We have a sheet steel switchgear cabinet, 400 wide and 490 high, with 1.5 mm walls and an open front. It needs a rim that the lid's foam seal can press on. The cabinet rides on a vineyard implement, out in the rain; 60 a year.

Measure from the centre of the mouth. The lid has a folded edge that is 403 x 493 mm inside and must slip over the rim. Eight M5 screws hold it, at x = ±187 with y = -200, 0 and 200, and at x = 0 with y = ±232. No water may get in along their threads. A mounting plate 340 wide and 330 high goes in through the front, fully wired.

The seal pushes back with about 1 kN, spread all round.

Lips folded from the cabinet's own walls would meet in four corner seams, right under the seal. A separate frame gives an unbroken face, so I laser cut one from 1.5 mm DC01, the sort of sheet that welds well to thin steel walls.

Its outside is 400 x 490 mm, flush with the cabinet, which leaves 1.5 mm all round for the lid. The rim is 24 mm wide. The opening of 352 x 442 mm lets the mounting plate pass with 6 mm on each side.

The seal's 1 kN over some 1,600 mm of rim is 0.6 N per millimetre. Even 12 mm off the support that bends the sheet with less than 20 MPa.

At the screws there are eight 6.4 mm holes for self-clinching M5 nuts with closed ends, which keep water out of the cabinet. They sit 13 mm from the outer edge, so the nuts clear the walls behind.

The part in build123d (millimetres):

```python
"""Cabinet flange. An unbroken face for the lid's gasket."""

from build123d import *

CLINCH_HOLE = {4: 5.4, 5: 6.4}
CABINET = (400, 490, 200)
CABINET_T = 1.5
LID_SCREWS = [(x, y) for x in (-187, 187) for y in (-200, 0, 200)] + [(0, y) for y in (-232, 232)]
Z = Vector(0, 0, 1)
STANDING = (Align.CENTER, Align.CENTER, Align.MIN)


def boss(starts, way, d, length, mode=Mode.ADD):
    with Locations(*[Plane(Vector(start), z_dir=way) for start in starts]):
        Cylinder(d / 2, length, align=STANDING, mode=mode)


def drill(starts, way, d, depth):
    boss(starts, way, d, depth, Mode.SUBTRACT)


LID_LIP = 24

with BuildPart() as part:
    with BuildSketch():
        Rectangle(*CABINET[:2])
        RectangleRounded(CABINET[0] - 2 * LID_LIP, CABINET[1] - 2 * LID_LIP, 4, mode=Mode.SUBTRACT)
    extrude(amount=CABINET_T)
    drill(LID_SCREWS, Z, CLINCH_HOLE[5], CABINET_T)

result = part.part
```
